Behind a floating bearing block in a gear pump, this seal parts outlet oil at 170 bar (peaks 210) from inlet oil. Datum: groove floor, midway between the gear axes at y ±17; inlet at -x.

- The groove is 3 wide and 1.7 deep. Its low-pressure wall runs at R12.8 round the outlet and outboard sides of each axis, with an R5.23 arc between, centred x -6, y 0. Legs 1.5 outboard of each axis run toward the inlet; the groove ends at x -21.5.
- The block's flat back stands 0 to 0.2 off the groove's mouth. It is two 39.96 circles with R6 at the waist; past its edge the legs meet fixed metal.
- A nylon strip, 1.1 wide and 0.9 high, guards the gap along the low-pressure wall, under the block only.
- Squeeze 10 to 30%, also at rest.
- Mineral oil, -20 to 70 °C.
- 40,000 a year.

Nitrile suits mineral oil, and a moulding can follow the whole 3 in one piece. The mould parts at the flat base.

The height is 2.25. With the block against the groove's mouth the squeeze is 24%; with it 0.2 away, 16%. The band is 2 wide and lies along the low-pressure wall, so outlet oil fills the remaining 1 mm and pushes the rubber toward the gap it must close.

Above 0.8 the low-pressure side is cut back by 1.1 to seat the nylon strip. That leaves exactly the strip's 0.9 when the block is closest. A bead 0.9 wide remains to touch the block, so it yields easily and doesn't push the block hard at rest.

The step stops at the block's edge. Beyond it the legs keep their full section and seal against the fixed metal. There the rubber fills 4.5 of 5.1 mm², or 88% of the groove, so its swelling in oil has to be tested.

CAD program (FreeCAD, mm):

```python
"""Pressure seal."""

import math
import FreeCAD as App
import Part
from FreeCAD import Vector

CENTRES = 34
CHAMBER_D = 40
AXES = [Vector(0, CENTRES / 2, 0), Vector(0, -CENTRES / 2, 0)]
BLOCK_D = CHAMBER_D - 0.04
BLOCK_WAIST_R = 6
TRACK_R = 12.8
TRACK_W = 3
TONGUE_X = 6
LEG_X, LEG_Y = CHAMBER_D / 2, 1.5  # from a gear's axis; the legs end past the block's edge, on fixed metal
RUBBER_W = 2
RUBBER_H = 2.25
RUBBER_STEP = 0.8
BACKUP_W = 1.1


def on_circle(centre, r, angle):
    a = math.radians(angle)
    return centre + Vector(r * math.cos(a), r * math.sin(a), 0)


def arc(centre, r, start, end):
    return Part.Arc(
        on_circle(centre, r, start),
        on_circle(centre, r, (start + end) / 2),
        on_circle(centre, r, end),
    ).toShape()


def three_shape(width):
    """A band along the groove's low-pressure wall: the tongue, a lobe round each gear axis, and two legs."""
    joint = -90 - math.degrees(math.atan(2 * TONGUE_X / CENTRES))
    tongue = Vector(-TONGUE_X, 0, 0)
    tongue_r = math.hypot(TONGUE_X, CENTRES / 2) - TRACK_R
    end_r = TRACK_W / 2

    # the groove's low-pressure wall is rounded where a leg leaves its lobe
    mid_r = TRACK_R + end_r
    bend = math.degrees(math.asin((LEG_Y + end_r) / mid_r))
    corner = on_circle(AXES[0], mid_r, 180 - bend)
    leg_end = Vector(-LEG_X, corner.y, 0)

    # the band's other edge
    r, leg_y = TRACK_R + width, LEG_Y + width
    lobe_end = 180 - math.degrees(math.asin(leg_y / r))
    cap_end = 180 - math.degrees(math.asin((width - end_r) / end_r))

    side = [
        arc(AXES[0], TRACK_R, joint, 180 - bend),
        arc(corner, end_r, -bend, -90),
        Part.LineSegment(on_circle(corner, end_r, -90), on_circle(leg_end, end_r, -90)).toShape(),
        arc(leg_end, end_r, 270, cap_end),
        Part.LineSegment(on_circle(leg_end, end_r, cap_end), on_circle(AXES[0], r, lobe_end)).toShape(),
        arc(AXES[0], r, lobe_end, joint),
    ]
    other_side = [e.mirror(Vector(0, 0, 0), Vector(0, 1, 0)) for e in reversed(side)]
    wall = arc(tongue, tongue_r, 180 - joint, 180 + joint)
    edge = arc(tongue, tongue_r - width, 180 + joint, 180 - joint)
    return Part.Face(Part.Wire(side + [edge] + other_side + [wall]))


def block_outline():
    r = BLOCK_D / 2
    waist_x = math.sqrt((r + BLOCK_WAIST_R) ** 2 - (CENTRES / 2) ** 2)
    x = waist_x * r / (r + BLOCK_WAIST_R)
    y = CENTRES / 2 * BLOCK_WAIST_R / (r + BLOCK_WAIST_R)
    neck = waist_x - BLOCK_WAIST_R
    top = CENTRES / 2 + r
    edges = [
        Part.Arc(Vector(x, y, 0), Vector(0, top, 0), Vector(-x, y, 0)).toShape(),
        Part.Arc(Vector(-x, y, 0), Vector(-neck, 0, 0), Vector(-x, -y, 0)).toShape(),
        Part.Arc(Vector(-x, -y, 0), Vector(0, -top, 0), Vector(x, -y, 0)).toShape(),
        Part.Arc(Vector(x, -y, 0), Vector(neck, 0, 0), Vector(x, y, 0)).toShape(),
    ]
    return Part.Face(Part.Wire(edges))


height = Vector(0, 0, RUBBER_H)
seal = three_shape(RUBBER_W).extrude(height)

# the step for the backup strip leaves a narrow bead
backup = three_shape(BACKUP_W).extrude(height).common(block_outline().extrude(height))
seal = seal.cut(backup.translated(Vector(0, 0, RUBBER_STEP)))

result = seal.removeSplitter()
Part.show(result)
```
